Hung on foam under a drone's belly, this part holds the servo that rolls the camera. Take as datum the centre of the foam pad's underside, 30 x 28 mm, with its long side fore and aft; M2 bolts pass 8 mm to left and right of it. The servo's shaft points rearward on the centre plane, 9.3 mm below the pad. Its tabs bear with their rear faces on a plane 26 mm ahead of the datum; the 22.8 x 12 mm body lies on its side toward the left, with its end 16.8 mm from the shaft, and 2.2 mm screws sit 8.6 mm right and 19.4 mm left of the shaft. Behind the servo a yoke swings 25 degrees either way and rises to 5.8 mm above the shaft's axis. The servo stalls at 0.3 N·m, and all that hangs on the foam weighs 120 g. Annual quantity: ten.

Height is scarce. At full roll the yoke's upper edge comes within 9.3 − 5.8 = 3.5 mm of the pad, so the plate under the foam is 3 mm thick and clears the yoke by 0.5 mm. The servo's body has 0.3 mm beneath the same plate.

A 5 mm wall drops from the plate at the servo's tab plane. The body slides in from the front through a window with 0.3 mm all round, and the screws form their threads in 1.7 mm pilots through the wall's full thickness. At stall, 0.3 N·m over 28 mm puts about 11 N on each screw. A 1.9 mm strip closes the window underneath and keeps the wall's two legs from spreading.

The plate widens to the left at the front, where the servo's far screw needs it, and is 26 mm wide under most of the pad. Two 2.2 mm holes take the bolts. I have it sintered in PA12, because plate and wall meet at a right angle and a layered print could split there.

CAD program (CadQuery, mm):

```python
"""Gimbal mount. x runs rearward, y to the right, z up; the datum, the centre of the foam pad's underside, lies at (-6, 0, 77)."""

import cadquery as cq

SIDES = (-1, 1)
CLEAR = {2: 2.2, 2.2: 2.5, 2.5: 2.8, 2.9: 3.2, 3: 3.4}
PILOT = {2.2: 1.7, 2.9: 2.3}
LOWER_DECK_Z = 97
RAIL_H = 14
RAIL_Z = LOWER_DECK_Z - RAIL_H
SERVO_L = 22.8
SERVO_W = 12
SERVO_TAB = 2
SERVO_DECK = 6.5
SERVO_PITCH = 28
SERVO_MID = (SERVO_L - SERVO_W) / 2
SERVO_HOLES = [SERVO_MID + s * SERVO_PITCH / 2 for s in SIDES]
BRACKET_T = 2
DAMPER_X = -6
DAMPER_GAP = 4
DAMPER_BOLT_Y = 8
MOUNT_X0, MOUNT_X1, MOUNT_Y0, MOUNT_Y1, MOUNT_T = -45, 26, -23, 13, 3
MOUNT_Z = RAIL_Z - BRACKET_T - DAMPER_GAP - MOUNT_T
ROLL_X = -34
ROLL_Z = MOUNT_Z - SERVO_W / 2 - 0.3
WALL_T = SERVO_DECK - SERVO_TAB + 0.5

DAMPER_BOLTS = [(DAMPER_X, s * DAMPER_BOLT_Y) for s in SIDES]

x0, low = ROLL_X + SERVO_TAB, ROLL_Z - SERVO_W / 2 - 2.2

plate = (
    cq.Workplane("XY", origin=(0, 0, MOUNT_Z))
    .polyline([(MOUNT_X0, MOUNT_Y0), (-20, MOUNT_Y0), (-10, -MOUNT_Y1), (MOUNT_X1, -MOUNT_Y1), (MOUNT_X1, MOUNT_Y1),
               (MOUNT_X0, MOUNT_Y1)])
    .close()
    .extrude(MOUNT_T)
    .edges("|Z and (not (<X or >X))").fillet(5)
    .edges("|Z and (<X or >X)").fillet(3)
)

wall = (
    cq.Workplane("XY", origin=(x0, MOUNT_Y0, low))
    .box(WALL_T, MOUNT_Y1 - MOUNT_Y0, MOUNT_Z - low, centered=False)
    .edges("|X and <Z").fillet(2)
)

servo_y0, servo_z0 = -SERVO_MID - SERVO_L / 2 - 0.3, ROLL_Z - SERVO_W / 2 - 0.3
servo = (
    cq.Workplane("XY", origin=(x0, servo_y0, servo_z0))
    .box(WALL_T, SERVO_W / 2 + 0.3 - servo_y0, MOUNT_Z - servo_z0, centered=False)
)

servo_screws = (
    cq.Workplane("YZ", origin=(x0, 0, 0))
    .pushPoints([(-along, ROLL_Z) for along in SERVO_HOLES])
    .circle(PILOT[2.2] / 2)
    .extrude(WALL_T)
)

damper_bolts = (
    cq.Workplane("XY", origin=(0, 0, MOUNT_Z))
    .pushPoints(DAMPER_BOLTS)
    .circle(CLEAR[2] / 2)
    .extrude(MOUNT_T)
)

result = plate.union(wall).cut(servo).cut(servo_screws).cut(damper_bolts)
```
